Children push this rail to rock a doll cradle, and lean on it. It lies on top of seven spindles and is fixed between two posts by the parents.

Measured from its underside and mid-length:
- The posts have housings 27.4 high and 16.4 wide, corners R3.2, 4 mm deep, with floors 516 mm apart.
- A 4.5 mm hole comes through each housing floor at height 13.5, on the centre plane; its countersunk seat is 16 mm behind the floor.
- The spindles are 7.9 mm across and 64 mm apart, with one at the middle. Their tops are at height 8, and all seven enter at once.
- Loads: 200 N down at mid-length, and 70 N pulling a post away from the rail's end.
- 10,000 a year; no skilled fitting.

Two things load this rail: a child's weight at the middle and a post pulled off its end.

For the first, a laminated bamboo strip of 27 x 16 mm fills the housings with 0.4 mm of play. Over the 508 mm between the posts, 200 N gives 25,400 Nmm. The middle socket weakens the underside just where it is stretched, and the stress there is about 22 MPa.

For the second, each end has a pilot hole for a 4 x 50 wood screw, 3 mm wide and 36 mm deep. The screw bites 34 mm, because end grain holds poorly; 70 N is then less than 0.2 MPa on the thread.

Seven spindles are hard to guide by hand, so the 8 mm sockets have mouths countersunk to 9.5 mm. The long edges are rounded to 3 mm for the hand. A moulder planes the strip and rounds its edges; saw and boring jig do the rest.

The part in FreeCAD (millimetres):

```python
"""Upper side rail."""

import FreeCAD as App
import Part
from FreeCAD import Vector

LENGTH = 560
POST = 26
RAIL_T, RAIL_H = 16, 27
RAIL_EASE = 3
HOUSING = 4
SIDE_LENGTH = LENGTH - 2 * (POST - HOUSING)
SOCKET_D = 8
SIDE_PITCH = 64
SIDE_COUNT = 7
SOCKET_DEPTH = 8
SOCKET_MOUTH = 9.5  # the upper sockets are countersunk to lead the spindles in
SIDE_SOCKETS = [(k - (SIDE_COUNT - 1) / 2) * SIDE_PITCH for k in range(SIDE_COUNT)]
PILOT_D = 3
PILOT_DEPTH = 36
UPPER_SCREW = RAIL_H / 2


def bore_ends(rail, length, heights, d, depth):
    """The same holes in both ends of a rail."""
    for end in (-1, 1):
        for z in heights:
            start = Vector(end * length / 2, 0, z)
            rail = rail.cut(Part.makeCylinder(d / 2, depth, start, Vector(-end, 0, 0)))
    return rail


def bore_upper_sockets(rail, xs):
    mouth_r = SOCKET_MOUTH / 2
    for x in xs:
        rail = rail.cut(Part.makeCylinder(SOCKET_D / 2, SOCKET_DEPTH, Vector(x, 0, 0)))
        # 90 degree countersink: as deep as its radius
        rail = rail.cut(Part.makeCone(mouth_r, 0, mouth_r, Vector(x, 0, 0)))
    return rail


def strip(length):
    """A planed rail along X, its underside on z = 0."""
    box = Part.makeBox(length, RAIL_T, RAIL_H, Vector(-length / 2, -RAIL_T / 2, 0))
    long_edges = [e for e in box.Edges if e.BoundBox.XLength > length / 2]
    return box.makeFillet(RAIL_EASE, long_edges)


rail = strip(SIDE_LENGTH)
rail = bore_upper_sockets(rail, SIDE_SOCKETS)
result = bore_ends(rail, SIDE_LENGTH, [UPPER_SCREW], PILOT_D, PILOT_DEPTH)
Part.show(result)
```
